This is the left wall of a tracked carrier's watertight hull, 40 a year; it closes a tub 1160 mm long that reaches from 58 to 337.5 mm above the ground, with both lower corners cut back 72 mm at 45°. Measured from the hull's middle and the ground, it takes a drive bearing's 82 mm spigot at 450 rearward and 156 up, with four M8 screws at ±52 and ±28 mm around it, and four track-frame tabs, 40 x 4 mm, at ±115 and ±345, 201 up. On top, a deck is held by M8 screws 15 mm in from the outer face, at ±175 and ±520, with a 10 mm foam seal lying 25 to 35 mm in; the bearing pushes with 4.2 kN, and mud, straps and hands meet the outside.

Wall and sealing face come from one piece: 3 mm S235, laser cut and folded once, so no weld runs along the top edge. The flange is 36 mm wide, which carries the screws at 15 mm and the whole seal, whose inner edge lies at 35.

The bearing's hole is 82.4 mm, 0.4 over the spigot, because the hull is welded and will scatter. The tab slots have the same 0.4 mm of play; they locate the track frame before it is welded.

The flange's screw holes end only 4.5 mm from the bend, where folding could pull them oval, so the bolt holes are drilled afterwards. The lower corners follow the tub's 45° cuts and are welded to it all round.

The cut edges round the outer face get a 0.4 mm chamfer for hands and straps, and so that paint holds there.

The part in build123d (millimetres):

```python
"""Left hull side."""

from build123d import *

SIDES = (1, -1)
EDGE_BREAK = 0.4  # on the large sheets' cut edges that hands and straps meet
CLEAR = {3: 3.4, 4: 4.5, 6: 6.6, 8: 9, 10: 11, 16: 17.5}  # clearance holes
HULL_W, HULL_L, HULL_T = 400, 1160, 3
HULL_Z0, HULL_Z1, HULL_NOSE, HULL_FLANGE = 58, 337.5, 72, 36
HULL_X, HULL_Y = HULL_W / 2, HULL_L / 2
INNER_X = HULL_X - HULL_T
LID_X = 185  # outside the gasket
LID_BOLTS = [(s * LID_X, y) for s in SIDES for y in (-520, -175, 175, 520)]
TRACK_PITCH = 72
TRACK_LINKS = 37
TEETH = 12
WHEEL_Z = 156
WHEEL_Y = (TRACK_LINKS - TEETH) * TRACK_PITCH / 4
FRAME_Z1 = 203
FRAME_T = 4
TABS, TAB_L, TAB_PLAY = (-345, -115, 115, 345), 40, 0.4
SPIGOT_D = 82
SPIGOT_PLAY = 0.4
FLANGE_SCREWS = [(a * 52, b * 28) for a in SIDES for b in SIDES]


def folded(points, t, r=None):
    """Section of a folded sheet. The points run anticlockwise along its outside; r is the inside radius."""
    r, line = r or t, [Vector(*p) for p in points]
    left = [(b - a).normalized().rotate(Axis.Z, 90) for a, b in zip(line, line[1:])]
    inside = [p + (m + n) * (t / (1 + m.dot(n))) for p, m, n in zip(line, left[:1] + left, left + left[-1:])]
    with BuildSketch() as section:
        with BuildLine():
            FilletPolyline(*line, radius=r + t)
            FilletPolyline(*inside, radius=r)
            Line(line[0], inside[0])
            Line(line[-1], inside[-1])
        make_face()
    return section.sketch


def outline(points, radius=0):
    """A flat face through the points, its corners rounded."""
    if sum(a[0] * b[1] - a[1] * b[0] for a, b in zip(points, points[1:] + points[:1])) < 0:
        points = points[::-1]
    with BuildSketch() as face:
        Polygon(*points, align=None)
        if radius:
            fillet(face.vertices(), radius)
    return face.sketch


def face_at(part, axis, level):
    """The largest face across this axis at this level."""
    return part.faces().filter_by(axis).filter_by_position(axis, level - 0.01, level + 0.01).sort_by(SortBy.AREA)[-1]


HULL_SECTION = [(-HULL_Y, HULL_Z1), (-HULL_Y, HULL_Z0 + HULL_NOSE), (HULL_NOSE - HULL_Y, HULL_Z0), (HULL_Y - HULL_NOSE, HULL_Z0), (HULL_Y, HULL_Z0 + HULL_NOSE), (HULL_Y, HULL_Z1)]


def raw_hull_side():  # as cut and folded, before its edges are broken
    with BuildPart() as side:
        extrude(Plane.XZ * folded([(HULL_X, HULL_Z0), (HULL_X, HULL_Z1), (HULL_X - HULL_FLANGE, HULL_Z1)], HULL_T), HULL_Y, both=True)
        extrude(Plane.YZ * outline(HULL_SECTION), HULL_X, mode=Mode.INTERSECT)
        with BuildSketch(Plane.YZ.offset(INNER_X)):
            with Locations((WHEEL_Y, WHEEL_Z)):
                Circle((SPIGOT_D + SPIGOT_PLAY) / 2)
                with Locations(*FLANGE_SCREWS):
                    Circle(CLEAR[8] / 2)
            with Locations(*[(y, FRAME_Z1 - FRAME_T / 2) for y in TABS]):
                Rectangle(TAB_L + TAB_PLAY, FRAME_T + TAB_PLAY)
        extrude(amount=HULL_T, mode=Mode.SUBTRACT)
        with Locations(*[(x, y, HULL_Z1) for x, y in LID_BOLTS if x > 0]):
            Hole(CLEAR[8] / 2, HULL_T)
    return side.part


with BuildPart() as side:
    add(raw_hull_side())
    chamfer(face_at(side, Axis.X, HULL_X).outer_wire().edges().sort_by(Axis.Z)[:-1], EDGE_BREAK)  # runs on over the fold

result = side.part
```
